Nine M10 screws of class 12.9 clamp a gearbox to the shoulder of a robot arm, each drawn to 40 kN. Their heads, 16 mm across and 10 high, would sink into the casting, which is aluminium with 165 MPa proof stress and 11 mm screw holes. Design what goes between.

The screws stand on an 88 mm circle, at 60°, 180° and 300° and at 22.5° to either side of each. They sit on the floor of a round recess 110 mm across. In the middle of that floor is a shaft seal in a hole whose mouth is 51 mm across, and it must stay free. A motor's spigot comes down to 13 mm above the floor and covers the whole recess. The place is dry and closed. 300 a year.

The bearing face under a head may be only 15.33 mm across. Round an 11 mm hole that leaves 90 mm², so 40 kN under a bare head presses with about 450 MPa, over two and a half times what the casting stands. Neighbouring screws are only 17 mm apart, which rules out wide washers. One ring under all nine uses the metal between them.

The ring is 68 mm inside and 108 outside, 2 mm beyond the heads on both edges and 1 mm clear of the recess wall. It is 2.5 mm thick: with the 10 mm heads that makes 12.5 mm, 0.5 mm below the motor's spigot.

Averaged over the ring, the casting sees 360 kN on 4,670 mm², or 77 MPa. Close to the middle screw of each group it is nearer 195 MPa if the load spreads at 45°, so bedding is likely and the screws should be checked after the first run.

S355 plate suits the pressure under the heads better than mild steel. It is laser-cut with 11 mm holes, tumbled and blackened.

CAD program (CadQuery, mm):

```python
"""Carrier ring."""

import math
import cadquery as cq

CLEARANCE = {3: 3.4, 4: 4.5, 5: 5.5, 6: 6.6, 8: 9, 10: 11, 16: 18}
CARRIER_CIRCLE = 88
CARRIER_ANGLES = [a + b for a in (60, 180, 300) for b in (-22.5, 0, 22.5)]


def polar(r, angle, centre=(0, 0)):
    return centre[0] + r * math.cos(math.radians(angle)), centre[1] + r * math.sin(math.radians(angle))


CARRIER_RING_T = 2.5


def carrier_ring():
    """Spreads the pull of the gearbox's nine screws over the aluminium"""
    return (
        cq.Workplane("XY")
        .circle(CARRIER_CIRCLE / 2 + 10)
        .circle(CARRIER_CIRCLE / 2 - 10)
        .extrude(CARRIER_RING_T)
        .pushPoints([polar(CARRIER_CIRCLE / 2, a) for a in CARRIER_ANGLES])
        .circle(CLEARANCE[10] / 2)
        .cutThruAll()
    )


result = carrier_ring()
```
